Please design the frame that clamps a soft scraper lip round the suction slot of a robot vacuum and closes the underside flush.

Datum: body centre, y ahead, heights up from the underside. Your recess is 2 mm deep. Its rear edge is at y 27.75, about 45 mm to each side, with 8 mm corners; it widens to 52.6 mm each side at y 54.4, where the battery cover begins. The lip is a U, open to the front. Its outside runs from 36.5 mm each side at its rear, y 38.3, through 37.5 at y 46, to 42 at y 54.2. At the top of the recess it has a flange 1 mm thick, standing out 2.3 mm. Bosses for countersunk 2.2 mm screws are at y 31.8, x 0 and ±24.6.

The floor is 10 mm below, and door strips will scuff the frame. Owners remove it to clear hair. 200,000 a year.

The frame is seen and scuffed but lightly loaded, so it is injection-moulded ABS, a 2 mm plate that fills the recess with 0.25 mm of play at the sides and rear.

It follows the lip as a U, because the lip is open to the front. The opening clears the lip's outside by only 0.05 mm, which supports the soft wall where it leaves the frame. A rebate on the upper side takes the flange. It is 0.9 mm deep against the flange's 1 mm, so the screws squeeze the flange by up to 0.1 mm along the rear rail and the side arms. It reaches 2.6 mm out, 0.3 mm more than the flange.

The three screws in the rear rail can't clamp the lip's sides, because the side arms reach 16 mm ahead of the rail. A flange of 5 MPa TPE, squeezed by 0.1 mm, pushes back with about 1.2 N per mm, which would bend an unscrewed arm's end by 0.6 mm; the arm would give way, the squeeze would be lost and the lip's sides could slip inward. So each arm has a screw of its own, at x ±46.3, y 49. Only 5.2 mm of arm reach ahead of it, and their end bends by 0.6 x (5.2 / 16)^4, less than 0.01 mm. Owners undo five screws instead of three.

The brief has no bosses there. The chassis's designer is asked for two more, 5 mm across and 5.5 mm high above the top of the recess, with 1.75 mm pilot holes right through.

The rear rail is about 10 mm wide, which leaves 2.6 mm between the 2.6 mm screw holes and the rebate; the holes in the arms keep the same distance. The holes are countersunk at 90° for heads 4.4 mm across. A ring 0.4 mm high stands round each, so the heads lie below the face that scrapes.

The part in CadQuery (millimetres):

```python
"""Inlet frame. Heights count from the floor, 10 mm below the underside."""

import math

import cadquery as cq

BELLY = 10
WALL = 2
SMALL = (2.2, 6.5, 4.2, 1.8)
CLEAR = {SMALL: 2.6}
FRAME_REAR, FRAME_X, FRAME_SCREW_Y, FRAME_SCREW_PITCH = 28, (45, 52.3), 31.8, 24.6
ARM_SCREW = (46.3, 49)                                # one in each side arm, which clamps the lip's side
LIP_ROOT = [(43, 56), (37.5, 46), (36.5, 38.3)]       # outside of the scraper lip at the frame
FRAME_RING = (6.6, 0.4)                               # raised round each of the frame's screws
COVER_Y = (54.5, 81.5)
SEAT = BELLY + WALL                                   # cover and inlet frame lie flush on this seat


def symmetric(half):
    """A right half outline, continued round the left."""
    return [*half, *[(-x, y) for x, y in reversed(half)]]


def prism(points, z0, z1):
    """A polygon extruded from z0 to z1."""
    return cq.Workplane("XY", origin=(0, 0, z0)).polyline(points).close().extrude(z1 - z0)


FRAME_SCREWS = [*[(k * FRAME_SCREW_PITCH, FRAME_SCREW_Y) for k in (-1, 0, 1)], *symmetric([ARM_SCREW])]


def lip_inside(path, grow):
    """All that lies inside the U of the scraper lip, out to grow beyond the path."""
    (x, y), *rest = path
    return symmetric([*[(a + grow, b - grow * k) for k, (a, b) in ((1, rest[1]), (0.2, rest[0]))], (x + grow, y), (x + grow, y + 5)])


frame = (
    prism(symmetric([(FRAME_X[0], FRAME_REAR), (FRAME_X[1], COVER_Y[0] - 0.3)]), BELLY, SEAT)
    .edges("|Z and <Y")
    .fillet(8)
)

screws = cq.Workplane("XY", origin=(0, 0, BELLY)).pushPoints(FRAME_SCREWS)

ring_radius, ring_height = FRAME_RING[0] / 2, FRAME_RING[1]
ring = cq.Solid.makeCone(
    ring_radius,
    ring_radius - ring_height * math.tan(math.radians(40)),
    ring_height,
    pnt=cq.Vector(0, 0, 0),
    dir=cq.Vector(0, 0, -1),
)

head, bore = SMALL[0], CLEAR[SMALL] / 2
screw_hole = (
    cq.Workplane("XZ")
    .polyline([(0, -1), (head, -1), (head, 0), (bore, head - bore), (bore, 3), (0, 3)])
    .close()
    .revolve(360, (0, 0), (0, 1))
    .val()
)

result = (
    frame
    .union(screws.eachpoint(lambda loc: ring.moved(loc), True))
    .cut(prism(lip_inside(LIP_ROOT, 0.05), BELLY - 1, SEAT + 1))
    .cut(prism(lip_inside(LIP_ROOT, 2.6), SEAT - 0.9, SEAT + 1))                     # rebate that clamps the lip
    .cut(screws.eachpoint(lambda loc: screw_hole.moved(loc), True))
)
```
